Design the payload deck of a beach rover. Datum: vehicle centre, x sideways, y aft.

- **Supports:** two 12 mm bars at x ±65, with M6 threads at y −250, −120, 110 and 230; cross plates with M6 threads at (±115, ±319).
- **Payload:** 113 kg, 3 g shocks, M6 screws on a 50 mm grid.
- **Mast feet:** M6 from below at x 96 and 144, y 250 and 298. The mast's heel sweeps x 100 to 140 aft of y 160.
- **Lamp post:** M6 from below at (−52, −285 ±8).
- **Camera saddle:** four M6, 48 by 116 mm, round (110, −285).
- **Gyro:** four M5 on a 123 mm circle at (−40, −200); plug at (−40, −167).
- **Stop switch:** M22 at (0, 270).
- **Cable clamp:** M5 at (46 ±9, −330).
- **Nose:** 120 mm boss at (0, −412); its top edge narrows from x ±150 at y −350 to ±70 at −405.
- **Cables:** 19 mm plugs rise beside the bars at y −60, −20, 70, 150 and 190.

Everything bolts to one flat surface, so the deck is a single 6 mm plate of 6061-T6, laser-cut, then drilled and tapped. It measures 737 by 304 mm and narrows at the front to follow the nose, with a round notch 1 mm clear of the boss.

Twelve countersunk M6 screws hold it, so their heads stay out of the payload's way. The payload gets 27 M6 threads in the plate itself, because nuts underneath would be hard to reach. The grid skips x ±75, and (125, 200), where the mast's heel swings.

The outer threads overhang the bars by 54 mm. At 3 g, each of four takes 831 N, or 45 N m. Over a 100 mm strip that is 75 MPa at the bar's edge. Where two cable openings fall within the strip it is about 124 MPa, against 276 MPa yield.

The openings are 26 mm, so a moulded plug passes.

The part in CadQuery (millimetres):

```python
"""Deck."""

import cadquery as cq

CLEAR = {3: 3.4, 4: 4.5, 5: 5.5, 6: 6.6, 8: 9, 10: 11}
SINK = {6: 13.5, 8: 18}  # countersinks for ISO 10642
DECK_T = 6
DECK_W = 304
DECK_REAR = 332
DECK_SHOULDER = -350
BRIDGE_Y = 313
BRIDGE_T = 12
STRINGER_X = 65
DECK_SCREWS_Y, DECK_SCREWS_X = (-250, -120, 110, 230), 115
RISERS = (-60, -20, 70, 150, 190)
DECK_GRID = [(x, y) for x in (-125, -25, 25, 125) for y in range(-100, 201, 50) if (x, y) != (125, 200)]  # M6 payload holes, none where the mast's heel swings
NOSE_W = 141
NOSE_BROW = -405
BOSS_Y = -412
BOSS_D = 120
CLAMP_AT = (46, -330)
CLAMP_SCREWS = 9
LAMP_AT = (-113, -360, 412)
LAMP_L = 46
LAMP_BEZEL = (100, 8)
ARM_T, ARM_SCREWS, POST, POST_SCREWS = 6, [(61, 16), (61, -13)], (18, 30, 77), 8
CAMERA_AT = (110, -365, 423)
SADDLE_Y = -285
SADDLE_SCREWS = (48, 116)
GYRO_AT = (-40, -200)
GYRO_PCD = 123
GYRO_PORT = 33
STOP_AT = (0, 270)
MAST_AT = (120, 290)
MAST_D = 32
FRICTION_PAD = (26, 32, 3)
CHEEK_T = 10
CHEEK_SCREWS = (-40, 8)


def corners_of(size, at=(0, 0)):
    return [(at[0] + i * size[0] / 2, at[1] + j * size[1] / 2) for i in (-1, 1) for j in (-1, 1)]


def deck_screws():
    return [(side * STRINGER_X, y) for y in DECK_SCREWS_Y for side in (1, -1)] + corners_of((2 * DECK_SCREWS_X, 2 * BRIDGE_Y + BRIDGE_T))


POST_AT = (LAMP_AT[0] + ARM_SCREWS[0][0], LAMP_AT[1] + LAMP_BEZEL[1] + LAMP_L + ARM_T + POST[1] / 2)
SADDLE_HOLES = corners_of(SADDLE_SCREWS, at=(CAMERA_AT[0], SADDLE_Y))
CLAMP_HOLES = [(CLAMP_AT[0] + side * CLAMP_SCREWS, CLAMP_AT[1]) for side in (1, -1)]
CHEEK_GAP = MAST_D + 2 * FRICTION_PAD[2]
CHEEK_X = (CHEEK_GAP + CHEEK_T) / 2
FOOT_SCREWS = [(POST_AT[0], POST_AT[1] + side * POST_SCREWS) for side in (1, -1)]
CHEEK_FEET = [(MAST_AT[0] + side * CHEEK_X, MAST_AT[1] + y) for side in (1, -1) for y in CHEEK_SCREWS]


def make_deck():
    half = [(NOSE_W / 2, NOSE_BROW, 20), (DECK_W / 2, DECK_SHOULDER, 10), (DECK_W / 2, DECK_REAR, 12)]
    outline = [(x, y) for x, y, r in half] + [(-x, y) for x, y, r in half[::-1]]
    deck = cq.Workplane("XY").polyline(outline).close().extrude(-DECK_T)
    for x, y, r in half:
        deck = deck.edges("|Z").filter(lambda e: abs(e.Center().y - y) < 0.1).fillet(r)
    return (
        deck.pushPoints([(0, BOSS_Y)]).circle(BOSS_D / 2 + 1).cutBlind(-DECK_T)
        .pushPoints(deck_screws()).cskHole(CLEAR[6], SINK[6], 90)
        .pushPoints(DECK_GRID + SADDLE_HOLES).hole(6)
        .pushPoints(FOOT_SCREWS + CHEEK_FEET).hole(CLEAR[6])
        .pushPoints(CLAMP_HOLES).hole(5)
        .pushPoints([(side * (STRINGER_X + 17), y) for y in RISERS for side in (1, -1)]).hole(26)  # plugs pass these
        .pushPoints([STOP_AT]).hole(22.3)
        .center(*GYRO_AT)
        .polarArray(GYRO_PCD / 2, 0, 360, 4).hole(5)
        .pushPoints([(0, GYRO_PORT)]).hole(26)
    )


result = make_deck()
```
